Please design the moving member of a suspension ball joint: a ball at one end, a thread at the other. Measure from the ball's centre towards the thread.

The ball runs in an 18 mm plastic socket. Below it lies a grease opening 13 mm across, and a steel disc 9.2 mm from the centre. The member goes thread first through a 16.4 mm mouth, which must hold the ball back. Beyond the mouth, a cone that ends 8 mm from the centre stops a 10 mm neck at 25 degrees of tilt.

A rubber boot's bead, with an 11.4 mm bore, needs a 12 mm groove from 15 to 18.5 mm. The bracket is 3 to 8 mm thick with a 10.2 to 10.5 mm hole, and its face may be at most 25 mm out. An M10 x 1.25 nut, 10 mm high, is tightened to 50 N m while a thin 14 mm spanner holds the member from the side.

The ball takes 2.5 kN sideways, with a margin of 1.5. Salt reaches the outer end. We make 100,000 a year.

Bending decides the material, because the ball sits on a lever. Where the 10 mm neck begins to widen, 2.5 kN gives about 280 MPa; in the 12 mm boot groove it gives 250 MPa before the effect of the notch. 42CrMo4, quenched and tempered, yields above 700 MPa. The blank is cold headed, the thread rolled, neck and ball turned, and the running faces ground after hardening. Zinc protects it.

The collar is 15.7 mm across, so it passes the mouth while the 18 mm ball does not. It is 4 mm thick, with flats 13.85 mm apart for the spanner, and puts the bracket face at 22.5 mm. The 0.5 mm radius at its foot needs a chamfered hole.

The neck widens as its bending grows and ends in a 13.6 mm ridge, whose square shoulder keeps the boot in its groove.

The 22 mm end gives the nut full thread on brackets up to 11 mm. A flat on the ball leaves room for grease.

The model, in FreeCAD:

```python
"""Ball stud."""

from math import sqrt
import FreeCAD as App
import Part
from FreeCAD import Vector

BALL_D, BALL_FLAT = 18, -8.5  # larger than the mouth that the collar passes; the flat's edge stays in the grease pocket
NECK_D, NECK_R, NECK_TOP, CONE_R = 10, 1.5, 11.7, 3  # the neck widens toward the collar, as its bending grows
RIDGE_D, RIDGE_Z, RIDGE_TOP, RIDGE_R = 13.6, 14.6, 15, 0.7  # a square shoulder keeps the boot's small bead in its groove
WAIST_D, WAIST_R = 12, 1.5  # that groove
COLLAR_D, COLLAR_AF, COLLAR_Z, COLLAR_TOP, COLLAR_R = 15.7, 13.85, 18.5, 22.5, 0.5  # flats for a thin 14 mm spanner, ISO 691
THREAD_D = 10
THREAD_L = 22
TIP_C = 1
TIP_Z = COLLAR_TOP + THREAD_L


def corners(body, *points):
    """The circular edges through the given (radius, z) points."""
    return [
        e
        for e in body.Edges
        if isinstance(e.Curve, Part.Circle)
        and any(abs(e.Curve.Radius - r) < 1e-3 and abs(e.Curve.Center.z - z) < 1e-3 for r, z in points)
    ]


ball_end = (sqrt(BALL_D**2 / 4 - BALL_FLAT**2), BALL_FLAT)
neck = (NECK_D / 2, sqrt(BALL_D**2 - NECK_D**2) / 2)

outline = [
    neck,
    (NECK_D / 2, NECK_TOP),
    (RIDGE_D / 2, RIDGE_Z),
    (RIDGE_D / 2, RIDGE_TOP),
    (WAIST_D / 2, RIDGE_TOP),
    (WAIST_D / 2, COLLAR_Z),
    (COLLAR_D / 2, COLLAR_Z),
    (COLLAR_D / 2, COLLAR_TOP),
    (THREAD_D / 2, COLLAR_TOP),
    (THREAD_D / 2, TIP_Z - TIP_C),
    (THREAD_D / 2 - TIP_C, TIP_Z),
    (0, TIP_Z),
    (0, BALL_FLAT),
    ball_end,
]
points = [Vector(r, 0, z) for r, z in outline]
ball = Part.Arc(points[-1], Vector(BALL_D / 2, 0, 0), points[0]).toShape()
profile = Part.Wire([ball] + Part.makePolygon(points).Edges)
stud = Part.Face(profile).revolve(Vector(0, 0, 0), Vector(0, 0, 1), 360)

stud = stud.makeFillet(NECK_R, corners(stud, neck))
stud = stud.makeFillet(CONE_R, corners(stud, (NECK_D / 2, NECK_TOP)))
stud = stud.makeFillet(RIDGE_R, corners(stud, (WAIST_D / 2, RIDGE_TOP)))
stud = stud.makeFillet(WAIST_R, corners(stud, (WAIST_D / 2, COLLAR_Z)))
stud = stud.makeFillet(COLLAR_R, corners(stud, (THREAD_D / 2, COLLAR_TOP), (COLLAR_D / 2, COLLAR_TOP)))

flats = [
    Part.makeBox(COLLAR_D, 2, COLLAR_TOP - RIDGE_TOP, Vector(-COLLAR_D / 2, y, RIDGE_TOP))
    for y in (-COLLAR_AF / 2 - 2, COLLAR_AF / 2)
]

result = stud.cut(flats)
Part.show(result)
```
